- Job: stiffen the end wall of a welded aluminium tub, where a bumper's screws pull on it.
- Datum: middle of the wall's inner face, at the floor's upper face.
- The wall is 3 mm sheet. Its flat inner face reaches to ±118 mm, then turns inward at 45° on each side, with a 3 mm inside bend.
- Four press-in nuts, 11 mm across, sit on the inner face at ±30 and ±80, 37 mm up.
- Load: 1,310 N outward, shared by the four nuts.
- Gearboxes begin 106 mm behind the wall.
- Both ends of the tub are alike: 400 a year.

A flat strip set edge-on to the wall is stiff in the direction of the pull. I cut it by laser from 3 mm 5052, the same weldable metal as the wall, 40 mm deep. Its ends are mitred at 45° and lie along the wall's corner panels, so the load ends in the folded corners and not in the middle of the sheet. The two outer corners are rounded by 3 mm to sit in the bends.

Suppose the rib takes everything and is held half-way along its mitres, at ±138. The moment is 655 × 138 − 328 × 110 = 54,300 N mm. On 3 × 40² / 6 = 800 mm³ that makes 68 MPa, under the roughly 90 at which welded 5052 yields. It is welded in with its underside 45 mm above the floor, 2.5 mm clear of the nuts.

The model, in CadQuery:

```python
"""Wall rib, drawn where it sits in the tub: the brief's datum is at (0, 342, 103), +y points out through the wall and +z up."""

import math
import cadquery as cq

THICK = 3
SEAM = 0.1  # root gap between the rib and the wall
TUB_X = 172
TUB_Y = 345
TUB_CORNER = 53
FACE_X = TUB_X - TUB_CORNER
WALL_RIB_Z, WALL_RIB_W = 148, 40

y, diagonal = TUB_Y - THICK - SEAM, FACE_X + TUB_Y - (THICK + SEAM) * math.sqrt(2)
rib = (
    cq.Workplane("XY", origin=(0, 0, WALL_RIB_Z))
    .polyline([
        (diagonal - y + WALL_RIB_W, y - WALL_RIB_W),
        (diagonal - y, y),
        (-(diagonal - y), y),
        (-(diagonal - y + WALL_RIB_W), y - WALL_RIB_W),
    ])
    .close()
    .extrude(THICK)
    .edges("|Z").edges(">Y")
    .fillet(THICK)
)

result = rib
```
